- One of two upright walls of a 600 kg carrier's welded frame. Datum: floor under the drive axle; y rearward, z up, mm.
- Stands on the floor plate at z 36. Covers screw down at z 200, y ±260; a bellows at y ±90.
- Front caster shelf: top z 115, y −372 to −292; the wall carries 2.4 kN up from it.
- Rocker sleeve, 42 diameter, at (125, 57): 3.7 kN.
- Wheel motor, 80 square, passes through at (0, 100) and swings ±2.6° about the sleeve. Its cables rise behind it.
- Lift motor and boring head, 100 diameter: (−122, 107).
- Shaft housing, 58 diameter, four M6 on 72: (−242, 90).
- Link pins with 24 heads go in at (±175, 154), (−218, 177), (132, 177).
- M12 switches: (−212, 141), (−292, 136).
- Buffer tab, 60 × 8, flush with the top at y 0.
- Battery rails: underside z 95, to y 386. A rear caster swivels below, behind y 278.
- Battery screw: M4 into the wall's rear end, z 113.
- Cables pass through near the front, about (−343, 152), and from the bay under the battery, about (243, 66). Their saddles take M5 at (−250, 160), (−40, 160), (96, 160), (208, 101), (277, 101); a clamp takes M4 at (−134, 170), (−90, 170).
- Bracket for the rear stop button or isolator: M5 at (342, 145), (342, 177).
- The empty vehicle, 135 kg, is hoisted by hooks in the pin holes at z 177, two in each wall.
- 4,000 a year.

Nearly everything here is an opening at a given place in one plane, so the wall is a laser-cut plate: S355, 8 mm thick. Threads follow in a jig. Three 40 mm tabs locate it in the floor plate.

The motor window weakens it most: beside the buffer's notch it leaves strips 12 and 40 mm high. Taking the caster's push alone, 2.4 kN × 362 mm bends that section with about 71 MPa, a fifth of the yield; shear across the window adds to it.

The motor window is 109 × 104 mm. It leaves 12 mm above and below the motor for the swing, and 24 mm behind it for cables. A round hole for the sleeve would just break through the lower edge, so it is a slot open at the bottom. Holes of 26 mm pass the link pins.

At the rear the foot stops at y 278, and an arm from z 95 up runs on beside the battery. Cover and bellows screws go into M4 threads in the top edge.

CAD program (build123d, mm):

```python
"""Side wall. Lies flat, with the vehicle's length along x and its height along y."""

import math
from functools import cache
from build123d import *

def polar(r, angle, about=(0, 0)):
    return about[0] + r * math.cos(math.radians(angle)), about[1] + r * math.sin(math.radians(angle))


def ring_of(pcd, count, start=0, about=(0, 0)):
    return [polar(pcd / 2, start + 360 * k / count, about) for k in range(count)]


def four(x, y, about=(0, 0)):
    return [(about[0] + i * x, about[1] + j * y) for j in (-1, 1) for i in (-1, 1)]


def heading(a, b):
    return math.degrees(math.atan2(b[1] - a[1], b[0] - a[0]))


def arm_angle(pivot, arm, rod, far):
    """The angle of an arm whose tip is tied by a rod to the point far."""
    reach = math.dist(pivot, far)
    return heading(pivot, far) - math.degrees(math.acos((arm**2 + reach**2 - rod**2) / (2 * arm * reach)))


def rise(run, angle):
    return run * math.tan(math.radians(angle))


STROKE = 60
SIDES = (-1, 1)
PITCH = {3: 0.5, 4: 0.7, 5: 0.8, 6: 1, 8: 1.25, 10: 1.5, 12: 1.75, 16: 2}
SEAM_Z = 200
SKIN = 3
WALL_SCREWS = [(194, 260)]
REAR_SEAT_Y = -395
REAR_STOP_AT = (222, 161)
PIVOT_AT = (125, 57)
CASTER_Y = 332
CASTER_H = 105
CASTER_D = 80
CASTER_PLATE = (62, 80, 5)
BUFFER_TAB = (60, 60)
REDUCER_D = 100
DECK = 36
WALL_X, WALL_T, WALL_TABS, TAB = 190, 8, (-220, 0, 200), (40, 4)
WALL_END, WALL_ARM = CASTER_Y - 54, (386, 192)  # a wall's foot ends clear of the casters; end and top of its arm beside the battery
MOTOR_WINDOW, CABLE_WINDOW, BAY_WINDOW, ARM_WINDOW = (-45, 64, 48, 152), (-364, -322, 123, 181), (218, 268, 44, 88), (224, 326, 114, 178)  # y0, y1, z0, z1
ROUND_WINDOW, ACCESS_D = REDUCER_D + 2, 26  # the first passes the lift motor and the boring head; the others pass the pins, and take hooks to hoist the vehicle
WINDOW_R = 10
SLEEVE_D = 42
SHELF_Y = (-CASTER_Y - CASTER_PLATE[1] / 2, -CASTER_Y + CASTER_PLATE[1] / 2)
BEAM_T = 10
REAR_BRACKET_SCREW = (50, 16)
LIFT_Y, LIFT_PIN_Z, LIFT_ARM, LIFT_LINK = 175, 154, 70, 94
TIE_ARM = 90
TIE_ANGLE = 100
CRANK_AT = (-122, 107)
TIE_ROD, AXLE_AT = 2 * LIFT_Y, (108, 90)
SHAFT_AT = (AXLE_AT[0] - TIE_ROD, AXLE_AT[1])
HOUSING_D = 58
HOUSING_PCD = 72
ARM_LOW, ARM_HIGH = (arm_angle(SHAFT_AT, LIFT_ARM, LIFT_LINK, (-LIFT_Y, LIFT_PIN_Z + up)) for up in (0, STROKE))
LINK_TOPS = [(e * LIFT_Y, LIFT_PIN_Z) for e in SIDES]
TIE_PINS = [polar(TIE_ARM, ARM_LOW + TIE_ANGLE, at) for at in (SHAFT_AT, AXLE_AT)]
SWITCH_HOLES = [(-212, 141), (-292, 136)]
BELLOWS_SCREWS = four(WALL_X + WALL_T / 2, 90)
BATTERY_Z = 100
BATTERY_RAIL = (20, 5)
BATTERY_SCREW_Z = 113
SADDLE_Y = (-250, -40, 96)
SADDLE_Z = 160
RISER_FEET = [(208, 101), (277, 101)]  # two more saddles on each wall keep the cables from the bay off the rocker
LOOP_Y = -112
LOOP_CLAMP_Z = (122, 170)
JAW_SCREW = 22
CUT = Mode.SUBTRACT


def turned(*points):
    """A solid of revolution about z through (radius, z) points."""
    with BuildPart() as part:
        with BuildSketch(Plane.XZ):
            Polygon(*points, align=None)
        revolve(axis=Axis.Z)
    return part.part


def rounded(points, r):
    with BuildSketch() as sketch:
        Polygon(*points, align=None)
        fillet(sketch.vertices(), r)
    return sketch.sketch


def drill_depth(d, length):
    return length + 3 * PITCH[d]


@cache
def tapped(d, length):
    """A blind tapped hole down from z = 0, with its deeper core hole and the drill's point."""
    core, deep = (d - PITCH[d]) / 2, drill_depth(d, length)
    return turned((0, 0), (d / 2, 0), (d / 2, -length), (core, -length), (core, -deep), (0, -deep - rise(core, 31)))


def holes(spots, d):
    """Cuts round holes in the open sketch."""
    with Locations(*spots):
        Circle(d / 2, mode=CUT)


REAR_BRACKET_Y = -REAR_SEAT_Y - SKIN
REAR_BRACKET_FEET = [(REAR_BRACKET_Y - REAR_BRACKET_SCREW[0], REAR_STOP_AT[1] + k * REAR_BRACKET_SCREW[1]) for k in SIDES]
SADDLE_FEET, WALL_CLAMP_FEET = [(y, SADDLE_Z) for y in SADDLE_Y], [(LOOP_Y + k * JAW_SCREW, LOOP_CLAMP_Z[1]) for k in SIDES]
WALL_TAPS = {6: ring_of(HOUSING_PCD, 4, 45, SHAFT_AT), 5: SADDLE_FEET + RISER_FEET + REAR_BRACKET_FEET, 4: WALL_CLAMP_FEET}
WALL_TOP_TAPS, WALL_TOP_TAP = [e * y for e in SIDES for y in (WALL_SCREWS[0][1], BELLOWS_SCREWS[-1][1])], 10


def window(y0, y1, z0, z1):
    return rounded([(y0, z0), (y1, z0), (y1, z1), (y0, z1)], WINDOW_R)


(front, step), shelf, (rear, arm_top), arm_low = SHELF_Y, CASTER_H + BEAM_T, WALL_ARM, BATTERY_Z - BATTERY_RAIL[1]
with BuildPart() as part:
    with BuildSketch() as sketch:
        Polygon((-WALL_END, DECK), (WALL_END, DECK), (WALL_END, arm_low), (rear, arm_low), (rear, arm_top), (WALL_END + 24, arm_top), (WALL_END, SEAM_Z),
                (front + 14, SEAM_Z), (front, SEAM_Z - 14), (front, shelf), (step, shelf), (step, CASTER_D), (-WALL_END, CASTER_D - 14), align=None)
        fillet(sketch.vertices().sort_by_distance((WALL_END, arm_low))[0], WINDOW_R)
        with Locations(*[(y, DECK) for y in WALL_TABS]):
            Rectangle(TAB[0], 2 * TAB[1])
        with Locations((0, SEAM_Z)):
            Rectangle(BUFFER_TAB[1] + 0.3, 2 * WALL_T, mode=CUT)
        SlotCenterPoint((PIVOT_AT[0], DECK), PIVOT_AT, SLEEVE_D + 0.2, mode=CUT)
        add([window(*size) for size in (MOTOR_WINDOW, CABLE_WINDOW, BAY_WINDOW, ARM_WINDOW)], mode=CUT)
        holes([CRANK_AT], ROUND_WINDOW)
        holes([SHAFT_AT], HOUSING_D + 0.2)
        holes(TIE_PINS + LINK_TOPS, ACCESS_D)
        holes(SWITCH_HOLES, 12)
        for d, spots in WALL_TAPS.items():
            holes(spots, d)
    extrude(amount=WALL_T)
    with Locations(*[Location((y, SEAM_Z, WALL_T / 2), (-90, 0, 0)) for y in WALL_TOP_TAPS], Location((rear, BATTERY_SCREW_Z, WALL_T / 2), (0, 90, 0))):
        add(tapped(4, WALL_TOP_TAP), mode=CUT)

result = part.part
```
